- A shelf inside an upright open well in a boat, from which a water probe hangs. The well is PVC pipe, 155 mm inside.
- Three 4 mm pins stand out of the pipe's wall, at 30, 150 and 270 degrees, and set the height of the shelf's underside.
- The probe is 60 mm across and weighs 0.75 kg. It is lowered from above, more or less blind, and passes through on the well's axis.
- A clamp on the probe, 12 mm thick, rests on top. Two M5 x 20 thumb screws hold it, 12 mm each side of the 90 degree line and 47 mm out.
- Water surges below and splashes up. Air and drips must pass, but a dropped thumb screw, 20 mm across the head, must not.
- 60 a year.

The load is small, 0.75 x 9.81 = 7.4 N plus jolts. What matters is easy entry, and a bond that lasts in the wet. PVC plate glues well to the PVC pipe, and a router cuts it in one setting with its lead-in.

The disc is 154.6 mm across, 0.18 mm of play a side, which is a fair glue gap. It rests on the pins while the glue sets, and they carry it afterwards.

The hole is 61 mm, and a 60 degree cone widens it to 69 mm at the top, so a probe lowered a few millimetres off centre finds its way. About 3 mm of straight bore remains.

The thumb screws reach 20 - 12 = 8 mm below the clamp, so a 10 mm plate holds them in its own M5 threads. Four 8 mm vents pass air and drips; a 20 mm screw head can't follow.

CAD program (FreeCAD, mm):

```python
"""Probe carrier. A cone leads the probe in. The vents are too small for a thumb screw to fall through."""

import math

import FreeCAD as App
import Part
from FreeCAD import Vector

WELL_D = 160
WELL_WALL = 2.5
WELL_PLAY = 0.18
CARRIER_T = 10
CARRIER_LEAD_IN = 4
CARRIER_VENT_D = 8
PROBE_D = 60
CLAMP_HOLES = [(-12, 47), (12, 47)]


def polar(r, degrees):
    return r * math.cos(math.radians(degrees)), r * math.sin(math.radians(degrees))


CARRIER_VENTS = [polar(60, angle) for angle in (0, 180, 225, 315)]

bore = PROBE_D / 2 + 0.5
carrier = Part.makeCylinder(WELL_D / 2 - WELL_WALL - WELL_PLAY, CARRIER_T)
carrier = carrier.cut(Part.makeCylinder(bore, CARRIER_T + 2, Vector(0, 0, -1)))

# 60 degree cone, point down, widest at the top face
cone_r = bore + CARRIER_LEAD_IN
cone_h = cone_r / math.tan(math.radians(60 / 2))
carrier = carrier.cut(Part.makeCone(0, cone_r, cone_h, Vector(0, 0, CARRIER_T - cone_h)))

for x, y in CARRIER_VENTS:
    carrier = carrier.cut(Part.makeCylinder(CARRIER_VENT_D / 2, CARRIER_T + 2, Vector(x, y, -1)))
for x, y in CLAMP_HOLES:
    carrier = carrier.cut(Part.makeCylinder(5 / 2, CARRIER_T + 2, Vector(x, y, -1)))

result = carrier
Part.show(result)
```
